On a washing robot's hose swivel, this piece joins the guide rod to the turning hub. Counted from the swivel's axis, the hub offers a flat-bottomed socket, 26 mm across, with its floor at 21 mm, its mouth at 25 mm and an M8 thread in its centre; the rod is a 30 × 2 mm aluminium tube that starts at 25.3 mm, has a 5.5 mm hole in one wall at 58 mm and must come off for transport. The hose pulls with up to 40 N in any direction at the rod's end, 755 mm out, in rain and sun, and 300 are needed a year.

The piece must fill the tube, bolt to the hub and let the rod go with one screw. It is round, so I turn it from 6061 and anodise it against the weather.

- **Outside.** It is 25.75 mm across, 0.25 mm under the tube's bore and the socket.
- **Length.** At 55 mm it reaches 51 mm into the tube, which spreads the bending.
- **Hub screw.** An 11 mm floor with a 9 mm hole takes an M8 screw. The 14 mm bore behind it lets the 13 mm head in from the open end.
- **Rod screw.** The remaining wall is 5.9 mm, so the M5 thread, 37 mm from the inner face, has seven turns.

Where the 14 mm bore starts, 32 mm from the swivel's axis, 40 N × 723 mm on a section modulus of 1,530 mm³ gives 19 MPa, far below the alloy's strength.

The part in build123d (millimetres):

```python
"""Rod spigot. z = 0 is its inner face, on the socket's floor 21 mm from the swivel's axis; Z runs outward along the rod."""

from math import radians, sin, tan
from build123d import *

CLEAR = {3: 3.4, 4: 4.5, 5: 5.5, 6: 6.6, 8: 9}  # clearance holes by screw size
LEAD_IN = 0.5
ROD_D = 30
ROD_WALL = 2
ROD_SCREW_AT = 58
ROD_SPIGOT_FROM, ROD_SPIGOT_L, ROD_SPIGOT_FLOOR, ROD_SPIGOT_BORE = 21, 55, 11, 14
ROD_BORE = ROD_D - 2 * ROD_WALL


def outline(points, on=Plane.XY):
    """A face inside the points (x, y), or (x, y, radius) for a rounded corner."""
    if sum(a[0] * b[1] - b[0] * a[1] for a, b in zip(points, [*points[1:], points[0]])) < 0:
        points = points[::-1]
    corners = []
    for before, point, after in zip([points[-1], *points], points, [*points[1:], points[0]]):
        here = Vector(*point[:2])
        back, on_to = (Vector(*before[:2]) - here).normalized(), (Vector(*after[:2]) - here).normalized()
        if len(point) == 2:
            corners.append([here])
            continue
        half, r = radians(back.get_angle(on_to)) / 2, point[2]
        corners.append([here + back * (r / tan(half)), here + (back + on_to).normalized() * (r / sin(half) - r), here + on_to * (r / tan(half))])
    edges = []
    for corner, following in zip(corners, [*corners[1:], corners[0]]):
        if len(corner) == 3:
            edges.append(Edge.make_three_point_arc(*corner))
        if (corner[-1] - following[0]).length > 1e-6:
            edges.append(Edge.make_line(corner[-1], following[0]))
    return on * Face(Wire(edges))


def stepped(start, *steps, edge=LEAD_IN):
    """The contour (diameter, z) of a shaft from z = start through steps (diameter, to z), with its outer corners chamfered."""
    points, z = [], start
    for k, (d, to) in enumerate(steps):
        before, after = steps[k - 1][0] if k else 0, steps[k + 1][0] if k + 1 < len(steps) else 0
        points += [(d - 2 * edge, z), (d, z + edge)] if d > before + 2 * edge else [(d, z)]
        points += [(d, to - edge), (d - 2 * edge, to)] if d > after + 2 * edge else [(d, to)]
        z = to
    return points


def half_section(outside, inside=None):
    """The face that is revolved about Z, between two contours (diameter, z), or (diameter, z, radius) for a rounded corner."""
    inside = inside or [(0, outside[0][1]), (0, outside[-1][1])]
    return outline([(d / 2, *rest) for d, *rest in [*outside, *inside[::-1]]], Plane.XZ)


def peg(d, spots, along, length, mode=Mode.ADD):
    """Cylinders from each spot along a direction."""
    with Locations(*[Plane(spot, z_dir=along).location for spot in spots]):
        Cylinder(d / 2, length, align=(Align.CENTER, Align.CENTER, Align.MIN), mode=mode)


def holes(d, spots, along, depth):
    peg(d, spots, along, depth, Mode.SUBTRACT)


X = (1, 0, 0)
Z = (0, 0, 1)
ROD_SPIGOT = stepped(0, (ROD_BORE - 0.25, ROD_SPIGOT_L))

with BuildPart() as spigot:
    revolve(half_section(ROD_SPIGOT), Axis.Z)
    holes(CLEAR[8], [(0, 0, 0)], Z, ROD_SPIGOT_FLOOR)
    holes(ROD_SPIGOT_BORE, [(0, 0, ROD_SPIGOT_FLOOR)], Z, ROD_SPIGOT_L)
    holes(5, [(0, 0, ROD_SCREW_AT - ROD_SPIGOT_FROM)], X, ROD_BORE)

result = spigot.part
```
